Laser cutting heads need protective glasses that can be changed in the workshop. Design the slide that carries one glass; a head has two, so 3,000 a year.

- Slot in the head: 37 mm wide, 8 mm high, 4 mm corner radii, 43.5 mm deep. The beam, up to 16 mm across, crosses it squarely 24 mm behind the head's front face.
- Glass: 28 mm diameter, 4 mm thick.
- A face seal of the same diameter lies on the glass and presses on the slot's wall. It is 1.75 mm high when free and works at 1.55 mm.
- In one position, gas at 20 bar acts on the sealed side.
- An O-ring of 1 mm cord fits round the slide in the slot's chamfered mouth.
- Front face: 52 mm wide, two M3 threads 45 mm apart, 18 mm of height free.

Glass, seal and slot fix the heights closely, so the slide is milled from 6061-T6 and anodised. Its tongue is 36.9 × 7.9 mm, 0.1 mm under the slot, and 43 mm long.

The glass drops into a 28.1 mm seat, 5.45 mm deep. Seal and gas push the slide onto the slot's other wall, so the depth is reckoned from there: the glass's top lies 8 − 2.45 − 4 = 1.55 mm from the sealed wall, which squeezes the seal by 0.2 mm. A 5.5 mm seat would give 1.55 mm only with the slide midway in the slot; on the other wall the gap would grow to 1.6 mm, and the squeeze drop to 0.15 mm. Below the glass, a 22 mm hole clears the beam by 3 mm all round and leaves a shoulder about 3 mm wide.

Gas pushes the glass onto that shoulder. At 20 bar the glass sees 1.19 × 2 × (11/4)² = 18 MPa, well under fused silica's 50. The shoulder is only 2.45 mm thick, but the slot's other wall backs it.

A front plate 52 × 14 × 4 mm closes the slot, holds the O-ring in its chamfer and takes the two M3 screws.

The part in FreeCAD (millimetres):

```python
"""Glass drawer.

The origin lies on the beam's axis, halfway up the slot; x points out of the head's front face, which is at x = 24, and z to the sealed side.
"""

import math
import FreeCAD as App
import Part
from FreeCAD import Vector

X, Z = Vector(1, 0, 0), Vector(0, 0, 1)
LEAD = 0.5  # lead-in chamfers
CLEARANCE = {3: 3.4, 4: 4.5, 5: 5.5, 6: 6.6, 8: 9, 10: 11, 12: 13.5, 16: 17.5}  # ISO 273
HEAD_FRONT, HEAD_HALF = 24, 26  # front, half width, from the beam
BEAM_BORE = 22
LENS_D = 28
DRAWER = (8, 14)
FRONT_SCREW_Y = 22.5
TONGUE_W, TONGUE_L, FRONT_T = 37, 43, 4


def rounded(length, width, radius, x):
    """A rectangle with round corners, across the x axis."""
    v, w = length / 2 - radius, width / 2 - radius
    arcs = []
    for k, (cy, cz) in enumerate(((v, w), (-v, w), (-v, -w), (v, -w))):
        angles = [math.radians(90 * k + a) for a in (0, 45, 90)]
        arcs.append([Vector(x, cy + radius * math.cos(a), cz + radius * math.sin(a)) for a in angles])
    edges = []
    for arc, following in zip(arcs, arcs[1:] + arcs[:1]):
        edges.append(Part.Arc(*arc).toShape())
        edges.append(Part.LineSegment(arc[2], following[0]).toShape())
    return Part.Face(Part.Wire(edges))


def spun(profile):
    """A body of revolution about the z axis, from its profile (r, z)."""
    points = [Vector(r, 0, z) for r, z in profile]
    return Part.Face(Part.makePolygon(points + points[:1])).revolve(Vector(0, 0, 0), Z, 360)


GLASS_T = 4
GLASS_GLAND = 1.55
TONGUE_PLAY, TONGUE_R = 0.1, 3.9
GLASS_FLOOR = (DRAWER[0] + TONGUE_PLAY) / 2 - GLASS_GLAND - GLASS_T  # seal and gas hold the tongue on the slot's other wall
DRAWER_TOP = (DRAWER[0] - TONGUE_PLAY) / 2
FRONT_X = HEAD_FRONT + FRONT_T

front = Part.makeBox(FRONT_T, 2 * HEAD_HALF, DRAWER[1], Vector(HEAD_FRONT, -HEAD_HALF, -DRAWER[1] / 2))
tongue = rounded(TONGUE_W - TONGUE_PLAY, DRAWER[0] - TONGUE_PLAY, TONGUE_R, HEAD_FRONT - TONGUE_L).extrude(X * TONGUE_L)
slide = front.fuse(tongue).removeSplitter()

# Beam bore
depth = DRAWER[0] + 0.5
slide = slide.cut(Part.makeCylinder(BEAM_BORE / 2, depth + 0.5, Vector(0, 0, DRAWER_TOP - depth)))

# Glass seat, with its lead-in
r = (LENS_D + 0.1) / 2
slide = slide.cut(spun([
    (0, GLASS_FLOOR),
    (r, GLASS_FLOOR),
    (r, DRAWER_TOP - LEAD),
    (r + LEAD, DRAWER_TOP),
    (r + LEAD, DRAWER_TOP + 0.5),
    (0, DRAWER_TOP + 0.5),
]))

# Screw holes
for side in (1, -1):
    slide = slide.cut(Part.makeCylinder(CLEARANCE[3] / 2, FRONT_T + 2, Vector(HEAD_FRONT - 1, side * FRONT_SCREW_Y, 0), X))

result = slide
Part.show(result)
```
